A welding robot's forearm ends in two flat cheeks. Belt and pulleys run on one, and a loop of moving leads lies on the other. Each side needs a cover that keeps out spatter and survives knocks, and one design has to fit both.
- Datum: the wrist axis on the cheek's face; x back along the forearm.
- Cheek outline: a long round-ended shape, about 52.5 mm radius about x 0 and 53 mm about x 290.
- M4 threads, at least 10 mm deep, at x 43, 120 and 273, each at 42 mm to both sides.
- Contents stand up to 26 mm off the face, and need running clearance.
- A torch cable passes close by: no more than 40 mm high, without sharp edges.
- 200 a year.

The cover should shed a dragging cable, so its sides curve in toward the top and its rear end draws back. Folded sheet would leave corners there. At 200 a year a sand casting in A356 gives that shape without a die, and takes a knock.

It is 34 mm high with a 4 mm top wall, so the inside stands 30 mm off the cheek, 4 mm clear of the tallest part. The outline is the same on both sides of its centreline, so one pattern serves left and right. One core forms the inside and leaves six bosses. Only the joint face and the holes are machined. The screw heads sit in 16 mm deep counterbores, which leaves 18 mm under the head, so an M4 × 25 has 7 mm in the thread. The counterbores reach 46 mm from the centreline and come out through the curved shoulder. Left plain, their outer edges would be sharp, at about 45°, just where the cable drags. So each counterbore's edge is broken by about 0.5 mm all round, on the shoulder as well as on the flat top. The edges at the joint face are broken by 0.5 mm with a file before the cover is fitted.

CAD program (CadQuery, mm):

```python
"""Side cover. z = 0 is the joint face on the cheek; x runs forward along the forearm, with the wrist axis at x = 665."""

import math
import cadquery as cq

FOREARM = 665  # x of the wrist axis
STOCK, DRAFT = 2.5, 1.5  # machining stock and draft of the sand castings
EDGE_BREAK = 0.5  # on the counterbores' edges, where the torch cable drags; those at the joint face are filed
CLEAR = {4: 4.5}  # ISO 273, medium

CHEEK_REAR = 375  # x of the rear circle of the cheek's rim
SIDE_BOLTS_AT = [(x, side * 42) for x in (392, 545, 622) for side in (-1, 1)]
SIDE_COVER_H, SIDE_COVER_WALL = 34, 4  # its cast inside stands 30 off the cheek, 4 clear of the tallest part
SIDE_COVER_SLICES = [(-STOCK, 52.6, 0), (5, 52.3, 1), (12.5, 52, 2), (19.5, 51.5, 3), (25, 50.3, 4), (29, 48.2, 5), (32.2, 45, 6), (SIDE_COVER_H, 41, 7)]
SIDE_COVER_SINK = (8, 16)  # diameter and depth of the counterbores
SIDE_COVER_MOUTHS = [(SIDE_COVER_H, 0), (33.8, 30)]  # a counterbore's edge follows the flat top, then the shoulder: height of each at the screw's axis, and its lean


def outline(rim, z):
    """The wire of tangents and arcs that runs round the rim's two circles."""
    a, b = rim
    way = math.atan2(b[1] - a[1], b[0] - a[0])
    lean = math.acos((a[2] - b[2]) / math.dist(a[:2], b[:2]))

    def on(circle, angle):
        return (circle[0] + circle[2] * math.cos(angle), circle[1] + circle[2] * math.sin(angle))

    return (
        cq.Workplane("XY", origin=(0, 0, z))
        .moveTo(*on(a, way + lean))
        .threePointArc(on(a, way + math.pi), on(a, way - lean))
        .lineTo(*on(b, way - lean))
        .threePointArc(on(b, way), on(b, way + lean))
        .close()
        .val()
    )


def pad(rim, z, height, draft=DRAFT):
    """A drafted block that stands on the plane at z, or hangs from it if its height is negative."""
    by = abs(height) * math.tan(math.radians(draft))
    end = [(x, y, r - by) for x, y, r in rim]
    return cq.Workplane(obj=cq.Solid.makeLoft([outline(rim, z), outline(end, z + height)], True))


def mouth_tool(x, y, r, z, lean):
    """Breaks a counterbore's edge where it lies in a plane that falls away from the centreline."""
    rings = []
    for grow in (-EDGE_BREAK, 3 * EDGE_BREAK):
        ellipse = cq.Edge.makeEllipse(r + grow, (r + grow) / math.cos(math.radians(lean)))
        place = cq.Location((x, y, z + grow - EDGE_BREAK), (math.copysign(lean, -y), 0, 0))
        rings.append(cq.Wire.assembleEdges([ellipse]).moved(place))
    return cq.Workplane(obj=cq.Solid.makeLoft(rings, True))


# cast skin
skin = cq.Workplane(
    obj=cq.Solid.makeLoft([outline([(CHEEK_REAR + back, 0, half), (FOREARM, 0, half)], z) for z, half, back in SIDE_COVER_SLICES])
)

# cast inside, less the posts round the screws
room = (
    pad([(CHEEK_REAR + 3, 0, 48), (FOREARM, 0, 48)], -STOCK, SIDE_COVER_H - SIDE_COVER_WALL + STOCK, 2)
    .faces(">Z")
    .edges()
    .fillet(11)
)
for x, y in SIDE_BOLTS_AT:
    room = room.cut(pad([(x, y, 7.5), (x, y * 1.3, 10)], SIDE_COVER_H, -(SIDE_COVER_H + STOCK)))

cover = skin.cut(room)

# joint face
stock = cq.Workplane("XY", origin=((CHEEK_REAR + FOREARM) / 2, 0, 0)).rect(420, 120).extrude(-(STOCK + 1))
cover = cover.cut(stock, clean=False)

# screw holes, started 0.5 above the top
cover = (
    cover.copyWorkplane(cq.Workplane("XY", origin=(0, 0, SIDE_COVER_H + 0.5)))
    .pushPoints(SIDE_BOLTS_AT)
    .cboreHole(CLEAR[4], SIDE_COVER_SINK[0], SIDE_COVER_SINK[1] + 0.5, clean=False)
)

for z, lean in SIDE_COVER_MOUTHS:
    for x, y in SIDE_BOLTS_AT:
        cover = cover.cut(mouth_tool(x, y, SIDE_COVER_SINK[0] / 2, z, lean), clean=False)

result = cover
```
